The stirring head of a bench bath is screwed onto a sheet-steel column, and overhangs it to the front. At each side it sits on a flange of 1.5 mm steel, turned inward from the column's wall. The fastening needs something under that flange for the screws to pull on.

Datum: the wall's inner face, x 0, and the middle of the screw row, y 0. The flange reaches to x 22.5 and from y -24 to +25; its bend ends at x 1.5. Two M5 × 16 screws come down at x 11.5, y ±16, through 6 mm of head plate and the flange. A locating pin with an M5 × 7 stud comes down between them, at y 0.

When someone leans on the head, the rear screw pulls up with 470 N. The place is dry but can't be reached once closed. Two per machine, 120 a year.

The flange alone would not hold. At its bend, 10 mm from the rear screw, 470 N makes 4.7 N m. Some 25 mm of the 1.5 mm steel would share it: near 500 MPa, far beyond its yield.

A stiff bar under it moves the pull to the flange's bend. It is 19.5 mm wide and reaches within 0.3 mm of the bend's radius, so the load enters almost in line with the wall. At 46 mm long it stays within the flange.

The bar is laser-cut from 5 mm S235, drilled and tapped in a jig, and zinc plated. Three M5 threads lie 16 mm apart: the outer two for the screws, the middle one for the pin. Five millimetres give one diameter of thread, and the screw comes out below. The pin's stud also holds the bar in place before the head arrives.

The model, in FreeCAD:

```python
"""Nut bar. The origin is the pin's axis, 11.5 from the wall's inner face, at the bar's underside; the face at z 5 lies against the flange.
COL_SCREWS and HEAD_PINS are places in the whole machine, and only their spacing is used here."""

import math
import FreeCAD as App
import Part
from FreeCAD import Vector

SIDES = (-1, 1)
COL_SCREWS = [(s * 253, y) for s in SIDES for y in (296, 328)]
NUT_BAR = (19.5, 46, 5)  # backs the top flange right up to its bend
HEAD_PINS = [(x, (front + back) / 2) for (x, front), (_, back) in (COL_SCREWS[:2], COL_SCREWS[2:])]  # hold the nut bars, and locate the head

bar = Part.makeBox(*NUT_BAR, Vector(-NUT_BAR[0] / 2, -NUT_BAR[1] / 2, 0))
bar = bar.makeFillet(2, [e for e in bar.Edges if e.BoundBox.ZLength > NUT_BAR[2] / 2])

pitch = math.dist(COL_SCREWS[0], HEAD_PINS[0])
for y in (-pitch, 0, pitch):  # M5
    bar = bar.cut(Part.makeCylinder(2.5, NUT_BAR[2] + 2, Vector(0, y, -1)))

result = bar
Part.show(result)
```
